When a subsea vehicle docks under its launcher, a pin at its stern slides up a vee-shaped guide and turns it in line. A switch then senses that the pin has arrived.

Distances run aft from the rear face of the vehicle's post:
- Post: aluminium box, 80 × 80 mm with 10 mm walls, bored 40 mm through both walls. Its front face can be reached.
- Guide: 20 mm steel plate, from 40 to 60 mm; its slot is 62 mm wide at the top.
- Inductive switch: 18 mm across, centred at 95 mm, with its face 32 mm to the side of the pin's axis. It must never be struck.
- Side load at the guide: 2.8 kN either way, from the thrusters, plus docking knocks.
- Wet, sliding contact; one a year.

A sliding pin would wear through paint, so this one is solid stainless 316, turned, and the switch can sense it.

The working length is 60 mm across. That leaves 1 mm on each side in the guide's slot, and 2 mm to the switch's face when centred, so the guide stops the pin before it can strike the switch. It reaches 130 mm aft, well past the switch, and its end is chamfered.

A spigot of 39.8 mm goes through both walls of the post, whose middles lie 70 mm apart, so no single thin wall has to hold it upright. The spigot is 79.5 mm long, 0.5 mm short of the front face, so an M20 bolt and washer there pull the shoulder tight on the post.

At the shoulder, 2.8 kN × 50 mm gives 140 N m, or about 23 MPa in the spigot. The rest is for knocks.

The model, in FreeCAD:

```python
"""Heading pin."""

import FreeCAD as App
import Part
from FreeCAD import Vector

FLIP = App.Rotation(Vector(1, 0, 0), 180)
PITCH = {3: 0.5, 6: 1, 8: 1.25, 10: 1.5, 12: 1.75, 16: 2, 18: 2.5, 20: 2.5}
HEADING_PIN = [(0, -79.5), (19, -79.5), (19.9, -78.5), (19.9, 0), (30, 0), (30, 127), (27, 130), (0, 130)]


def turned(profile):
    """Revolves a (radius, z) profile about z."""
    points = [Vector(r, 0, z) for r, z in profile]
    face = Part.Face(Part.makePolygon(points + points[:1]))
    return face.revolve(Vector(0, 0, 0), Vector(0, 0, 1), 360)


def blind_threads(body, places, d, depth):
    """Tapped holes, drilled three pitches deeper than their thread."""
    core, floor = (d - PITCH[d]) / 2, -depth - 3 * PITCH[d]
    hole = turned([(0, 0), (d / 2, 0), (d / 2, -depth), (core, -depth), (core, floor), (0, floor - 0.6 * core)])
    return body.cut([hole.transformed(place.toMatrix()) for place in places])


pin = turned(HEADING_PIN)
pin = blind_threads(pin, [App.Placement(Vector(0, 0, HEADING_PIN[0][1]), FLIP)], 20, 40)

result = pin
Part.show(result)
```
